Where a sliding arm leaves the left end of a back-worn housing, something must close the hole and keep out splashes. Datum: the middle of the housing's joint plane; x runs to the left, y forward, z up.

- Two shells form a window about 96 high and 38 deep, or 43 overall with the lean of its front. Their lips run from x 99 to 105, and a metal frame ends at x 97.
- The arm is a flat oval, 12 x 20 with 4.5 corners, centred at y 4.6, z 16.3, its long side leaning 34 degrees forward. It slides 30 mm. Fully in, it starts to bend at x 97 with a 95 mm radius.
- A charge socket with an M8 thread 8 long, a 10 mm collar and a nut 13 across flats and 4 thick sits at y -4, z -32.
- A finger hollow of 39 mm radius in the rear shell runs out to this end.
- Target IP54; 600 a year.

One flexible piece can seal both the window and the moving arm, so I mould it in a firm TPE. A 1.8 mm flange fits the 2 mm between the lips and the frame's end, and holds the panel without screws. It is cut away where the finger hollow passes.

The plug is 0.3 mm larger all round than the window and tapers by 1 degree. Closing the shells squeezes it, and 0.2 mm of squeeze is left at the outer face. It is hollow, with 2 mm walls, so that it yields and one core can form it.

The arm's opening narrows to 11.6 x 19.6 mm at the outside, a wipe of 0.2 mm a side on the straight arm. When the arm is fully in, its bend moves one flat about 0.1 mm off the lip, so splash protection there needs a test. The face is 2 mm thick with an 8.2 mm hole, which leaves thread enough for the socket's nut.

The part in build123d (millimetres):

```python
"""End panel left. The origin is the brief's datum, but x runs to the right here, so the panel lies at x -97.1 to -105."""

import math
from functools import cache
from build123d import *

CUT = Mode.SUBTRACT


def sin(a):
    return math.sin(math.radians(a))


def cos(a):
    return math.cos(math.radians(a))


def tan(a):
    return math.tan(math.radians(a))


HIP_Z = 346
TUBE_SLOPE, TUBE_REACH = 34, 208  # the plane of the waist tubes, and the way along it from hip axis to slide
LUMBAR_Y, LUMBAR_Z, LEAN, WALL = -177, 446, 8, 2
CROWN_R, BACK_R, BELLY_R, CROWN_AT, BACK_ARC = 28, 115, 33, (1.5, 28), (67, 102)  # three tangent arcs from top to bottom
FACE_AT = (23, 41)  # a point of the flat face that lies on the belt
END_ROWS = [(99, 0), (103, 3), (105, 7)]  # x and inset of the rounded ends
WINDOW_INSET, FACE_SHARE = 8, 0.55
SCOOP_X, SCOOP_Z, SCOOP_R, SCOOP_DEEP = 68, -11, 39, 5.5
PORT_AT, PORT_THREAD = (-4, -32), 8  # power button on the right, charge socket on the left
WIPE = 0.2
TUBE_W = 12
TUBE_H = 20
TUBE_R = 4.5
SLIDE_Y, SLIDE_Z = -TUBE_REACH * cos(TUBE_SLOPE), HIP_Z + TUBE_REACH * sin(TUBE_SLOPE)
BEAM_HALF = 97


def peg(d, z0, z1, at=(0, 0), draft=0):
    """A round boss or hole along z: d across at z0, narrowing by its draft toward z1."""
    plane = Plane((*at, z0), z_dir=(0, 0, z1 - z0))
    return Solid.make_cone(d / 2, d / 2 - abs(z1 - z0) * tan(draft), abs(z1 - z0), plane) if draft else Solid.make_cylinder(d / 2, abs(z1 - z0), plane)


def tray(w, h, r, rows, at=(0, 0)):
    """A block with round corners through rows (z, inset): drafted walls and bevels."""
    with BuildPart() as part:
        for z, inset in rows:
            with BuildSketch(Plane((*at, z))):
                RectangleRounded(w - 2 * inset, h - 2 * inset, max(r - inset, 0.3))
        loft(ruled=True)
    return part.part


BACK_AT = (CROWN_AT[0] + (BACK_R - CROWN_R) * sin(BACK_ARC[0]), CROWN_AT[1] - (BACK_R - CROWN_R) * cos(BACK_ARC[0]))
BELLY_AT = (BACK_AT[0] - (BACK_R - BELLY_R) * sin(BACK_ARC[1]), BACK_AT[1] + (BACK_R - BELLY_R) * cos(BACK_ARC[1]))


def lumbar_section(x, inset, face_inset):
    """The housing's section across x: three arcs behind the parting, the flat face and two short arcs in front of it."""
    on = lambda centre, r, a, way=1: (way * (centre[0] - (r - inset) * sin(a)), centre[1] + (r - inset) * cos(a))
    top, bottom = math.degrees(math.asin(CROWN_AT[0] / (CROWN_R - inset))), 180 - math.degrees(math.asin(BELLY_AT[0] / (BELLY_R - inset)))
    arcs = [(CROWN_AT, CROWN_R, top, BACK_ARC[0], 1), (BACK_AT, BACK_R, *BACK_ARC, 1), (BELLY_AT, BELLY_R, BACK_ARC[1], bottom, 1)]
    face = FACE_AT[0] * cos(LEAN) - FACE_AT[1] * sin(LEAN) - face_inset
    meets = lambda centre, r: math.degrees(math.asin((face + centre[0] * cos(LEAN) + centre[1] * sin(LEAN)) / (r - inset)))
    arcs += [(BELLY_AT, BELLY_R, bottom, 180 + LEAN - meets(BELLY_AT, BELLY_R), -1), (CROWN_AT, CROWN_R, LEAN + meets(CROWN_AT, CROWN_R), top, -1)]
    with BuildLine(Plane.YZ.offset(x)) as line:
        for centre, r, a, b, way in arcs:
            ThreePointArc(*(on(centre, r, angle, way) for angle in (a, (a + b) / 2, b)))
        Line(on(BELLY_AT, BELLY_R, arcs[3][3], -1), on(CROWN_AT, CROWN_R, arcs[4][2], -1))
    return line.wire()


def scoop(s, grow):
    """The finger's hollow under a lever's tail."""
    with BuildPart() as part:
        add(peg(2 * (SCOOP_R + grow), SCOOP_X - grow, 120))
        fillet(part.edges().sort_by(Axis.Z)[0], 8 + grow)
    return Pos(0, BACK_AT[0] - BACK_R + SCOOP_DEEP - SCOOP_R, SCOOP_Z) * Rot(0, s * 90, 0) * part.part


PANEL_X = (BEAM_HALF + 0.1, END_ROWS[0][0] - 0.1, END_ROWS[-1][0] - 2, END_ROWS[-1][0])  # flange from and to, face from and to


def panel_plug(x0, x1, inset):
    section = lambda x: lumbar_section(x, WINDOW_INSET + inset + (x - PANEL_X[1]) * tan(1), WINDOW_INSET * FACE_SHARE + inset + (x - PANEL_X[1]) * tan(1))
    return Solid.make_loft([section(x0), section(x1)], ruled=True)


def panel_room():
    """The hollow of an end panel, with the ways for the tube and for the button or socket."""
    way = Pos(0, SLIDE_Y - LUMBAR_Y, SLIDE_Z - LUMBAR_Z) * Rot(-TUBE_SLOPE, 0, 0) * Plane.YZ.location * tray(TUBE_W, TUBE_H, TUBE_R, [(PANEL_X[0], -0.8), (PANEL_X[3], WIPE)])
    return panel_plug(PANEL_X[0], PANEL_X[2], 1.7) + way + Plane.YZ.location * peg(PORT_THREAD + 0.2, PANEL_X[2], PANEL_X[3], PORT_AT)


@cache
def make_end_panel_right():
    """Firm rubber: the shells' lips squeeze its plug, and it wipes the tube. Its flange is trapped between the lips and the end of the beam."""
    with BuildPart() as part:
        add(Solid.extrude(Face(lumbar_section(PANEL_X[0], WINDOW_INSET - 2.5, WALL + 0.3)), (PANEL_X[1] - PANEL_X[0], 0, 0)))
        add(scoop(1, WALL + 0.3), mode=CUT)
        add(panel_plug(PANEL_X[1], PANEL_X[3], -WIPE - 0.1))
        add(panel_room(), mode=CUT)
    return part.part


with BuildPart() as part:
    add(mirror(make_end_panel_right(), Plane.YZ, mode=Mode.PRIVATE))

result = part.part
```
